- Output face of a robot arm. Customers bolt their tools to it and change them often.
- Front, at z 175 from the wrist centre: ISO 9409-1-80-6-M8, with spigot Ø100 h6, recess Ø50 H7, six M8 on Ø80, and a Ø8 locating hole at radius 40.
- Rear: a reducer's output, Ø60, with its face at z 156, eight M6 threads on Ø37 and a Ø6 pin hole at radius 24. The reducer's fixed case, Ø122, ends at z 152.
- Loads: 50 kg tool, 100 N m of bending, 240 N m peak torque.
- Its turned position must be repeatable after removal, and zero must be visible. The fixed mark for zero is drilled in the wrist's fork at z 119, on the +y side, 75 from the axis.
- Welding dust and splashes.
- Make 200 a year.

Tools come and go, so threads and spigot must not wear: C45, turned, with the Ø100 spigot ground to h6. Zinc protects the rest; the spigot, the Ø50 and Ø60 recesses and the reamed holes are masked to keep their size. Zinc 8 µm thick would take 16 µm off a bore, and the Ø8 H7 hole has only 15 µm of tolerance.

- The body is Ø120 and 22 thick overall. That leaves room for M8 threads 14 deep from the front.
- A Ø60 recess, 3 deep, centres it on the reducer's output. The rim stops 1 mm short of the fixed case.
- Eight M6 go in from the front, with heads sunk below the Ø50 recess. At about 15 kN each they hold 8 × 15 × 0.12 × 18.5 = 266 N m by friction, just above the 240 N m peak.
- A Ø6 hole in the rear takes a pin that sets the turn.
- Opposite the Ø8 hole in front there is a Ø6 one at radius 42.
- A drilled mark on the rim shows zero.

The model, in build123d:

```python
"""Tool flange."""

import math
from collections import namedtuple
from build123d import *

Holes = namedtuple("Holes", "side level places d depth kind frame", defaults=["drill", Location()])  # drill, tap, port, ream, flat or mark
Seat = namedtuple("Seat", "side level centre steps cored", defaults=[0])  # steps: (diameter, level of its floor)
Round = namedtuple("Round", "outside inside grooves", defaults=[(), ()])  # (radius, z) from end to end; grooves: (circlip, z of its lower flank)
Circlip = namedtuple("Circlip", "d groove thickness band lug")
Pin = namedtuple("Pin", "d length seated play land tight", defaults=[0.02])  # play and land: of its free end; tight: the middle of its shank's p6


def polar(radius, angles, centre=(0, 0)):
    return [(centre[0] + radius * math.cos(math.radians(a)), centre[1] + radius * math.sin(math.radians(a))) for a in angles]


def circle_of(count, radius, first=0, centre=(0, 0)):
    return polar(radius, [first + 360 * k / count for k in range(count)], centre)


def stepped(start, *steps):
    """A turned outline from (diameter, z at which it ends)."""
    ends = [start, *(z for _, z in steps)]
    return tuple((d / 2, z) for k, (d, _) in enumerate(steps) for z in ends[k:k + 2])


FLANGE_OFFSET = 175
LEAD_IN = 0.5
PITCH = {3: 0.5, 4: 0.7, 5: 0.8, 6: 1, 8: 1.25, 10: 1.5, 12: 1.75, 16: 2, 20: 2.5}
CLEAR = {3: 3.4, 4: 4.5, 5: 5.5, 6: 6.6, 8: 9, 10: 11, 12: 13.5, 16: 17.5, 20: 22}
CIRCLIP = {"Shaft circlip 10": Circlip(10, 9.6, 1, 1.8, 3.3), "Shaft circlip 12": Circlip(12, 11.5, 1, 1.8, 3.3),
           "Shaft circlip 30": Circlip(30, 28.6, 1.5, 3.5, 5),  # DIN 471
           "Bore circlip 24": Circlip(24, 25.2, 1.2, 2.6, 4.4), "Bore circlip 30": Circlip(30, 31.4, 1.2, 3, 4.8),  # DIN 472
           "Bore circlip 35": Circlip(35, 37, 1.5, 3.4, 5.4), "Bore circlip 55": Circlip(55, 58, 2, 5, 6.8)}
END_PLAY = 0.1  # of a circlip in its groove
PIN_6 = Pin(6, 16, 9, 0.016, 1)
PORT = 10
PORT_PITCH = 1
PORT_THREAD = 11
ZERO_MARK = (3, 2, "mark")
TOOL_BOLTS, TOOL_PIN, FLANGE_BOLTS, TWIST_FACE = circle_of(6, 40), (0, -40), circle_of(8, 18.5, 22.5), 156
TOOL_SPIGOT = 100  # h6, ground
TOOL_FLANGE = Round(stepped(153, (120, 165), (TOOL_SPIGOT, FLANGE_OFFSET)), stepped(153, (60, TWIST_FACE), (10, 169), (50, FLANGE_OFFSET)))
TWIST_PIN, TWIST_MARK = Holes("-Z", TWIST_FACE, [(24, 0)], PIN_6.d, PIN_6.seated, "ream"), Holes("+Y", 60, [(0, 159)], *ZERO_MARK)
TOOL_FLANGE_CUTS = [Holes("+Z", FLANGE_OFFSET, TOOL_BOLTS, 8, 14, "tap"), Holes("+Z", FLANGE_OFFSET, [TOOL_PIN], 8, 14, "ream"),
                    Holes("+Z", FLANGE_OFFSET, [(0, 42)], 6, 10, "ream"), Holes("+Z", 169, FLANGE_BOLTS, 11, 6.5, "flat"),
                    Holes("+Z", 162.5, FLANGE_BOLTS, CLEAR[6], 6.5)]
CUT = Mode.SUBTRACT


def point(axis, level, u, v):
    return {"X": Vector(level, u, v), "Y": Vector(u, level, v), "Z": Vector(u, v, level)}[axis[-1]]


def outline(corners):
    """A polygon; a third number rounds that corner."""
    if sum(a[0] * b[1] - a[1] * b[0] for a, b in zip(corners, [*corners[1:], corners[0]])) < 0:
        corners = corners[::-1]
    with BuildSketch(mode=Mode.PRIVATE) as sketch:
        Polygon(*[c[:2] for c in corners], align=None)
        for u, v, radius in (c for c in corners if len(c) > 2):
            fillet(sketch.vertices().sort_by_distance((u, v, 0))[0], radius)
    return sketch.sketch


def oblong(u0, u1, v0, v1, radius=0):
    return outline([(*p, radius) if radius else p for p in ((u0, v0), (u1, v0), (u1, v1), (u0, v1))])


def spun(corners, axis="Z", centre=(0, 0), mode=Mode.ADD):
    """Revolves (radius, level) corners about an axis."""
    origin, along, across = point(axis, 0, *centre), point(axis, 1, 0, 0), point(axis, 0, -1, 0)
    return revolve(Plane(origin, x_dir=across, z_dir=across.cross(along)) * outline(list(corners)), Axis(origin, along), mode=mode)


def broken(line, sign, size=LEAD_IN):
    """A turned outline with a chamfer on each square corner that stands out; sign is -1 in a bore."""
    padded = [(line[0][0] - sign * 9, line[0][1]), *line, (line[-1][0] - sign * 9, line[-1][1])]
    result = []
    for (r0, z0), (r, z), (r1, z1) in zip(padded, padded[1:], padded[2:]):
        if z0 == z and r1 == r and sign * (r - r0) > size:
            result += [(r - sign * size, z), (r, z + size)]
        elif r0 == r and z1 == z and sign * (r - r1) > size:
            result += [(r, z - size), (r - sign * size, z)]
        else:
            result.append((r, z))
    return result


def solid_of(line):
    return [(0, line[0][1]), *line, (0, line[-1][1])]


def bore_line(shape, size=LEAD_IN):
    line = broken(shape.inside, -1, size)
    return line if shape.inside[-1][1] == shape.outside[-1][1] else [*line[:-2], shape.inside[-1]]


def turn(shape):
    spun(solid_of(broken(shape.outside, 1)))
    if shape.inside:
        spun(solid_of(bore_line(shape)), mode=CUT)
    for name, z in shape.grooves:
        clip = CIRCLIP[name]
        revolve(Plane.XZ * oblong(clip.d - clip.groove / 2, clip.groove / 2, z, z + clip.thickness + END_PLAY), Axis.Z, mode=CUT)


def machine(*cuts):
    """Cuts seats, each step with its lead-in, and holes; a tapped hole is drilled two pitches deeper."""
    cutters = []
    for cut in cuts:
        axis, out = cut.side[1], -1 if cut.side[0] == "-" else 1
        if isinstance(cut, Seat):
            line, top, centres, frame = [], cut.level, [cut.centre], Location()
            for d, floor in cut.steps:
                line += [(d / 2 + LEAD_IN, top), (d / 2, top - out * LEAD_IN), (d / 2, floor)]
                top = floor
        else:
            floor, centres, frame = cut.level - out * cut.depth, cut.places, cut.frame
            pilot = [(tap_drill(cut.d), floor - 2 * out * PITCH[cut.d])] if cut.kind == "tap" else []
            if cut.kind == "port":
                floor, pilot = cut.level - out * PORT_THREAD, [(PORT - PORT_PITCH, floor)]
            line = stepped(cut.level + out, (cut.d, floor), *pilot)
            if cut.kind == "mark":  # it ends in the drill's point
                line += ((0.1, floor - out * 0.3 * cut.d),)
        cutter = spun(solid_of(line), axis, mode=Mode.PRIVATE)
        cutters += [frame * Pos(point(axis, 0, *at)) * cutter for at in centres]
    if cutters:
        add(cutters, mode=CUT)


def tap_drill(d):
    return round(d - PITCH[d] + 0.01, 1)


def turned_piece(shape, *cuts):
    with BuildPart() as piece:
        turn(shape)
        machine(*cuts)
    return piece.part


result = turned_piece(TOOL_FLANGE, *TOOL_FLANGE_CUTS, TWIST_PIN, TWIST_MARK)
```
